- The innermost of three concentric shafts in a robot's forearm; it drives the tool's rotation at 5,125 rpm.
- Torque: 2.5 N m peak, reversing. One turn at the tool takes 50 turns here.
- Positions count from the apex of its mitre gear, plus toward the tool.
- Gear: bore 8, keyed, its back at +31.
- Front bearing: 8 × 22 × 7, at +31 to +38. Gear and bearing ring must be held on the shaft here, with access from the tool end only.
- Lip seal: 8 × 12 × 3, at −68 to −65; its lip runs on the shaft.
- Steady bearing: 8 × 12 × 3.5, at −308 to −304.5. Its inner ring is bonded to the shaft, and its outer ring slides in the tube around it.
- Rear bearing: 8 × 22 × 7, at −647 to −640; the shaft slides in it as the arm warms.
- Belt pulley: bore 8, keyed, −661 to −648.
- 200 pieces a year.

All bores are 8 mm, so the shaft can stay one plain diameter. Hardened ground bar at Ø7.98 slides through every bearing without further grinding. It is cut to 699 mm, its ends are turned and two keyseats are milled.

- **Whirl:** the steady bearing halves the 678 mm span. On rigid supports that lifts the critical speed from about 2,100 to 8,500 rpm. The steady bearing's own support gives a little, so the true margin over 5,125 rpm needs a test.
- **Front end:** it finishes flush with the bearing and has an M4 thread, 8 deep. A screw with a wide washer keeps ring and gear from coming off, and the gear's set screw holds it the other way. No shoulder is needed, and the rear stays free.
- **Keyseats:** 2 mm wide and 1.2 deep. Taken as a Ø6.8 round, the section there sees 40 MPa of shear from the torque. At the front one the gear's tooth force, about 165 N at 19 mm from the bearing, adds about 100 MPa of bending, or 200 at the keyseat's edges. Even plain C45 bears some 280 MPa of alternating bending, so the section holds.
- **Give:** the peak torque twists the shaft 3°, which is 0.06° at the tool. That is the price of so slim a shaft.

The model, in FreeCAD:

```python
"""Centre shaft. The apex of its mitre gear lies at z = 530, and z points toward the tool.
With a bearing at half its span, whose support gives a little, it whirls at about 7,000 rpm, and runs at 5,125."""

import FreeCAD as App
import Part
from FreeCAD import Vector

FOREARM_LENGTH = 695
LEAD = 0.5
SLIP = 0.02
SMALL_KEY_W, SMALL_KEY_DEPTH = 2, 1.2  # DIN 6885 A: the centre shaft's
KEY_L, KEY_BEHIND = 10, 2  # their length, and their middle from a hub's set screw
PITCH = 0.7
TAP_DRILL = 3.3
B608 = (8, 22, 7, 12.5)
MITRE_BACK, MITRE_BOSS, MITRE_SCREW_AT = 30, 1, 25
PULLEY_W = 11.5
PULLEY_RIM_H = 1.5
CENTRE_D = 8
A6_BELT_X = -131
END_SCREW = 4
END_THREAD = 8
A6_APEX = -165
GEAR_BEARING = MITRE_BACK + MITRE_BOSS  # from a mitre gear's apex to the bearing behind it
PULLEY_L = PULLEY_W + PULLEY_RIM_H


def turned(*corners):
    """A turned solid from its half section through (diameter, z)."""
    points = [Vector(d / 2, 0, z) for d, z in corners]
    face = Part.Face(Part.makePolygon(points + points[:1]))
    return face.revolve(Vector(0, 0, 0), Vector(0, 0, 1), 360)


def tapped(z, size, depth):
    """Blind threads; the tap drill goes three pitches deeper."""
    floor = z - depth - 3 * PITCH
    return turned((0, z), (size, z), (size, z - depth), (TAP_DRILL, z - depth), (TAP_DRILL, floor), (0, floor - 0.3 * TAP_DRILL))


def keyseat(d, z):
    x = d / 2 - SMALL_KEY_DEPTH  # the floor of a keyseat in a shaft of diameter d
    r = SMALL_KEY_W / 2
    low, high = z - KEY_L / 2, z + KEY_L / 2
    a, b = Vector(x, -r, low + r), Vector(x, -r, high - r)
    c, e = Vector(x, r, high - r), Vector(x, r, low + r)
    outline = Part.Wire([
        Part.LineSegment(a, b).toShape(),
        Part.Arc(b, Vector(x, 0, high), c).toShape(),
        Part.LineSegment(c, e).toShape(),
        Part.Arc(e, Vector(x, 0, low), a).toShape(),
    ])
    return Part.Face(outline).extrude(Vector(SMALL_KEY_W, 0, 0))


CENTRE_GEAR_X = FOREARM_LENGTH + A6_APEX + GEAR_BEARING
MITRE_KEY = MITRE_SCREW_AT - KEY_BEHIND
CENTRE_KEYS = (A6_BELT_X + PULLEY_L / 2, FOREARM_LENGTH + A6_APEX + MITRE_KEY)

start, end = A6_BELT_X, CENTRE_GEAR_X + B608[2]
d = CENTRE_D - SLIP  # ground bar, f7
part = turned((0, start), (d - 2 * LEAD, start), (d, start + LEAD), (d, end - LEAD), (d - 2 * LEAD, end), (0, end))
for z in CENTRE_KEYS:
    part = part.cut(keyseat(CENTRE_D, z))
part = part.cut(tapped(end, END_SCREW, END_THREAD))

result = part
Part.show(result)
```
